Design the long bar that carries a guide rail and a gear rack in the side-shift frame of a forklift. There is one at the bottom and one, turned over, at the top. y from the frame's rear face, in mm:

- Welded along a back plate whose front face is at y 20. The frame is 1490 long.
- The rail, 160 wide, is welded on at y 35 to 195.
- The rack, 50 x 50 and 1414 long, lies against it at y 195 to 245. Its tooth roots are at y 231.5. It must be removable.
- A pinion of 132 outside diameter runs along the rack, centred at y 299.
- The rack pushes lengthwise with up to 30 kN. The rail pulls or pushes across with about 63 kN.
- Nothing may stand out on the outer face.
- 240 a year.

The rack has to come off but must not creep under 30 kN, so screws clamp it and pins take the push. Eight countersunk M10 screws, 190 mm apart, sit flush in the outer face. Four 8 mm spring pins between them carry the lengthwise load in shear.

The bar is laser cut from 20 mm S355, 1,490 x 210 mm. Being flat and symmetrical end to end, it serves at top and bottom. It runs from the back plate at y 20 to y 230. There it supports the rack nearly to its tooth roots, and stays 3 mm outside the pinion's tip circle.

The rail's front seam, at y 195, lies in the corner that the rack fills, and a fillet with 6 mm legs there would hold a square-edged rack up to 6 mm off rail or bar. One thing is therefore missing as drawn: the rack needs a 9 mm chamfer at 45 degrees along that edge, which is asked of its designer. It clears the fillet by 2 mm and ends 3 mm short of the screws' holes in the rack.

Welding a rail along one face pulls such a bar out of line. The rack's holes are therefore drilled afterwards, in a jig set from the rail's track, so the teeth run parallel to the rollers' path.

The model, in CadQuery:

```python
"""Sill."""

import cadquery as cq

PASS = {3: 3.4, 4: 4.5, 5: 5.5, 6: 6.6, 8: 9, 10: 11, 12: 13.5, 16: 17.5, 20: 22}  # ISO 273 clearance holes
EDGE_BREAK = 0.3  # chamfer on the cut edges that a hand can meet

FRAME_HALF = 745
FRAME_T = 20
SILL_T, SILL_END = 20, 230
RAIL_Y = 115
RAIL_W = 160
RACK_Y = RAIL_Y + RAIL_W / 2  # the rail's front seam lies here; the rack still needs a 9 mm chamfer to clear it
RACK_ROW = (0, RACK_Y + 17, 0)  # middle of the row of screws and pins
RACK_SCREWS, RACK_PINS = [(190 * (k - 3.5), 0) for k in range(8)], [(x, 0) for x in (-570, -190, 190, 570)]
SPRING_PIN = (8, 40)  # ISO 8752
SCREW = 10  # ISO 10642


def make_sill():
    """The flat bar under a rail and its rack."""
    sill = (
        cq.Workplane("XY", origin=(0, FRAME_T, 0))
        .box(2 * FRAME_HALF, SILL_END - FRAME_T, SILL_T, centered=(True, False, False))
        .edges()
        .chamfer(EDGE_BREAK)
    )
    # the rack's screws enter from below
    sill = (
        sill.faces("<Z")
        .workplane(origin=RACK_ROW)
        .pushPoints(RACK_SCREWS)
        .cskHole(PASS[SCREW], 2 * 1.12 * SCREW, 90)
    )
    sill = sill.faces(">Z").workplane(origin=RACK_ROW).pushPoints(RACK_PINS).hole(SPRING_PIN[0])

    # all hole rims on top, but only those of the pins below
    sill = sill.faces(">Z").edges("%CIRCLE").chamfer(EDGE_BREAK)
    return sill.faces("<Z").edges("%CIRCLE").edges(cq.selectors.RadiusNthSelector(0)).chamfer(EDGE_BREAK)


result = make_sill()
```
